- Drives a 475 kg carriage along a fixed rack.
- Rack: module 3, pressure angle 20 degrees, 30 mm wide.
- Reducer shaft: 32 mm diameter, 44 mm long from its shoulder, with a 10 x 8 x 36 key and an M12 thread in the end. A 42 mm washer holds the pinion on.
- The teeth must sit at the shaft's free end; the rack's near side is 15 mm from the shoulder.
- The shaft gives 90 N m at up to 200 rpm. The carriage needs 2,000 N and 0.9 m/s.
- Peak force at the teeth: 5,800 N, in both directions.
- The centre distance is adjustable. Some glass dust; 40 a year.

Speed and force trap the pitch radius. At 200 rpm, 0.9 m/s needs at least 43 mm; 2,000 N from 90 N m allows at most 45 mm. With module 3 that means 29 or 30 teeth, and I take 30, for 45 mm.

The teeth are 30 mm wide, like the rack. A 60 mm hub carries on for 15 mm to the shoulder. The whole is 45 mm long, 1 mm more than the shaft, so the end washer clamps the pinion and not the shaft.

At the peak, tooth bending is about 5,800 / (30 x 3 x 0.36) = 180 MPa. I use 42CrMo4, turned, broached and hobbed, with induction-hardened teeth against wear and dust. The bore is ground last, so hardening can't spoil it. The teeth are thinned by 0.2 mm for backlash.

CAD program (FreeCAD, mm):

```python
"""Pinion. The washer's end, with the teeth, is z = 0; the hub meets the shaft's shoulder at z = 45."""

import math
import FreeCAD as App
import Part
from FreeCAD import Vector

LEAD_IN = 0.5
MODULE = 3
PINION_TEETH = 30
PRESSURE = 20
BACKLASH = 0.2
TOOTH_PITCH, PINION_R = math.pi * MODULE, MODULE * PINION_TEETH / 2
RACK = Vector(2375, 30, 30)
PINION_BORE, PINION_HUB, PINION_L, PINION_KEY = 32, 60, 45, Vector(8, 10, 36)  # DIN 6885 key
KEYWAY_TO = PINION_BORE / 2 + 3.3
KEYWAY_R = 0.5


base, root, tip = PINION_R * math.cos(math.radians(PRESSURE)), PINION_R - 1.25 * MODULE, PINION_R + MODULE


def involute(r):
    angle = math.acos(min(base / r, 1))
    return math.tan(angle) - angle


def flank(r, side):
    half = (TOOTH_PITCH / 2 - BACKLASH) / (2 * PINION_R) + involute(PINION_R) - involute(r)
    return Vector(r * math.cos(half), side * r * math.sin(half), 0)


def flank_edges(s):
    """One side of the tooth, from the root to the tip."""
    curve = Part.BSplineCurve()
    curve.interpolate([flank(base + (tip - base) * (k / 6) ** 1.5, s) for k in range(7)])
    return [Part.LineSegment(flank(root, s), flank(base, s)).toShape(), curve.toShape()]


# One tooth and the gap after it, then all the way round
pitch_angle = 360 / PINION_TEETH
half_pitch = math.radians(pitch_angle / 2)
next_tooth = App.Rotation(Vector(0, 0, 1), pitch_angle).multVec(flank(root, -1))
tip_arc = Part.Arc(flank(tip, -1), Vector(tip, 0, 0), flank(tip, 1)).toShape()
root_arc = Part.Arc(
    flank(root, 1),
    Vector(root * math.cos(half_pitch), root * math.sin(half_pitch), 0),
    next_tooth,
).toShape()
tooth = flank_edges(-1) + [tip_arc] + flank_edges(1)[::-1] + [root_arc]
outline = Part.Wire([
    e.rotated(Vector(0, 0, 0), Vector(0, 0, 1), i * pitch_angle)
    for i in range(PINION_TEETH)
    for e in tooth
])

pinion = Part.Face(outline).extrude(Vector(0, 0, RACK.z))
hub = Part.makeCylinder(PINION_HUB / 2, PINION_L - RACK.z, Vector(0, 0, RACK.z))
pinion = pinion.fuse(hub).removeSplitter()

# Fillet where the hub meets the teeth
hub_foot = [
    e for e in pinion.Edges
    if isinstance(e.Curve, Part.Circle)
    and abs(e.Curve.Radius - PINION_HUB / 2) < 1e-4
    and abs(e.CenterOfMass.z - RACK.z) < 1e-4
]
pinion = pinion.makeFillet(1.2, hub_foot)

# Bore and its lead-in
pinion = pinion.cut(Part.makeCylinder(PINION_BORE / 2, PINION_L))
pinion = pinion.cut(
    Part.makeCone(PINION_BORE / 2, PINION_BORE / 2 + LEAD_IN, LEAD_IN, Vector(0, 0, PINION_L - LEAD_IN))
)

# Keyway, with rounded corners at its bottom
keyway = Part.makeBox(KEYWAY_TO, PINION_KEY.y, PINION_L, Vector(0, -PINION_KEY.y / 2, 0))
corners = [
    e for e in keyway.Edges
    if abs(e.CenterOfMass.x - KEYWAY_TO) < 1e-4 and abs(e.CenterOfMass.z - PINION_L / 2) < 1e-4
]
keyway = keyway.makeFillet(KEYWAY_R, corners)
pinion = pinion.cut(keyway).removeSplitter()

result = pinion
Part.show(result)
```
